A picking table on a cargo robot stands on a column at its front end. Between the table frame's two long rails, something has to take the column's screws and pass the load on.

- Datum: the middle of the screw pattern, on the underside of the rails; x along the robot, y across, in mm.
- Rails: S235 tubes, 30 x 30 with a 2 mm wall, inner faces at y ±156, 30 high. The part is welded to them.
- Column: its top, 192 wide, bears from below at the datum's height. Four M8 socket screws go down into it at x ±21, y ±76; their heads are 13 across.
- Load: the table's 50 kg, at worst all at this end.
- The plastic table top lies 30 above the datum, and nothing may touch it.
- Yearly need: 300.

A flat bar across the rails is enough: S235, 312 long, 64 wide and 6 thick, laser cut with its four 9 mm holes. It fits between the rails, with each end MAG welded to its rail, and is level with their undersides, so the column's top meets one flat face.

Each rail brings 245 N, 80 mm out from the screws: 19.6 N m. Across the holes 46 mm of width remains, with a section modulus of 276 mm³, so the stress is 71 MPa, or 142 MPa if one rail takes the whole load.

The width gives the 13 mm screw heads full support, with 4.5 mm of plate beyond them. The heads end 14 mm above the datum, well below the table top. A tube would be stiffer, but the screws would then crush it or need sleeves.

CAD program (build123d, mm):

```python
"""Column beam."""

from build123d import *

SIDES = (-1, 1)
ON = (Align.CENTER, Align.CENTER, Align.MIN)
CLEAR = {3: 3.4, 4: 4.5, 5: 5.5, 6: 6.6, 8: 9, 10: 11}  # ISO 273, medium
TUBE = 30
COLUMN_BOLTS_XY = [(x, s * 76) for x in (-476, -434) for s in SIDES]
RAIL_Y = 171
BEAM_W = 64
BEAM_T = 6
COLUMN_BEAM_X = (COLUMN_BOLTS_XY[0][0] + COLUMN_BOLTS_XY[-1][0]) / 2

with BuildPart() as beam:
    Box(BEAM_W, 2 * RAIL_Y - TUBE, BEAM_T, align=ON)
    with Locations(*[(x - COLUMN_BEAM_X, y) for x, y in COLUMN_BOLTS_XY]):
        Hole(CLEAR[8] / 2)

result = beam.part
```
